- Leads wires through the middle of a hollow robot joint and turns with its output; its far end shows the output's angle to an encoder.
- Datum: the shoulder at the bottom of its seat, which is a 12 H7 bore, 18 mm deep, in a steel boss. The shoulder's own hole is 10.6 mm.
- Support at the far end: ball bearing of 12 mm bore, from 127.3 to 131.3 mm.
- Encoder's magnet ring: 12.03 mm bore, from 132.1 to 137.1 mm, held by an M2.5 set screw.
- Between them a shaft with a 21 mm bore spins round it at up to 3,000 rpm.
- Wires: a greased bundle 5.6 mm across, which twists by a full turn each way and must not chafe.
- Load: bearing friction and a light pull.
- Two joints in each arm, so 1,000 a year.

The bearing fixes the outside at 12 mm. What remains open is the wall, the metal and the grip. A 1 mm wall leaves a 10 mm bore, so the 5.6 mm bundle has 4.4 mm of play in which to twist. It is still thick enough to press in and to take the point of a set screw.

I saw it from stainless 304 tube and grind the outside. A plain sawn bore ends in a square edge at both ends, which can cut into the twisting wires, so both edges have a 0.3 mm radius, free of burrs. At the shoulder this opens the bore to 10.6 mm, flush with the shoulder's own hole. The tube needs no coating that could flake into the grease, and it is close to non-magnetic beside the magnet ring.

The first 18 mm are ground to 12.04 mm, the rest to 12.00. The thicker end presses into the boss and needs no screw or glue, which is plenty against bearing friction. The thinner part slides through the bearing and into the ring. At 137.1 mm the tube ends flush with the ring, and 4.5 mm of air remains to the spinning shaft.

CAD program (CadQuery, mm):

```python
"""Cable tube 25, along z; the shoulder at the bottom of its seat is at z = -2.5."""

import cadquery as cq

OUTPUT_Z = 5
BRAKE_FLANGE = 3
RING_W = 5
CHIP = 1
TUBE_SEAT = 18
TUBE_FIT = 0.04
CABLE_TUBE = 12
CABLE_BORE = 10
BORE_EDGE = 0.3  # radius at both ends of the bore, where the wires twist
PCB = 1.6

length, stack, overhang = 55.5, 23, 5.5
bearing_w, pillar, hub = 7, 22, 9

input_end = OUTPUT_Z - 1 + length
stack_z = input_end + 2
wall = stack_z + stack + overhang + 1.5
rear = wall + bearing_w + 2.5
reader = rear + BRAKE_FLANGE + pillar
output_ring = reader + PCB + 2 * CHIP
web = OUTPUT_Z - hub
tube_z = web + 1.5


def ring(inner, outer, z0, z1):
    return (
        cq.Workplane("XY", origin=(0, 0, z0))
        .circle(outer / 2)
        .circle(inner / 2)
        .extrude(z1 - z0)
    )


tube = ring(CABLE_BORE, CABLE_TUBE, tube_z, output_ring + RING_W)
seat = ring(CABLE_BORE, CABLE_TUBE + TUBE_FIT, tube_z, tube_z + TUBE_SEAT)

result = (
    tube.union(seat)
    .edges(cq.selectors.RadiusNthSelector(0))
    .fillet(BORE_EDGE)
)
```
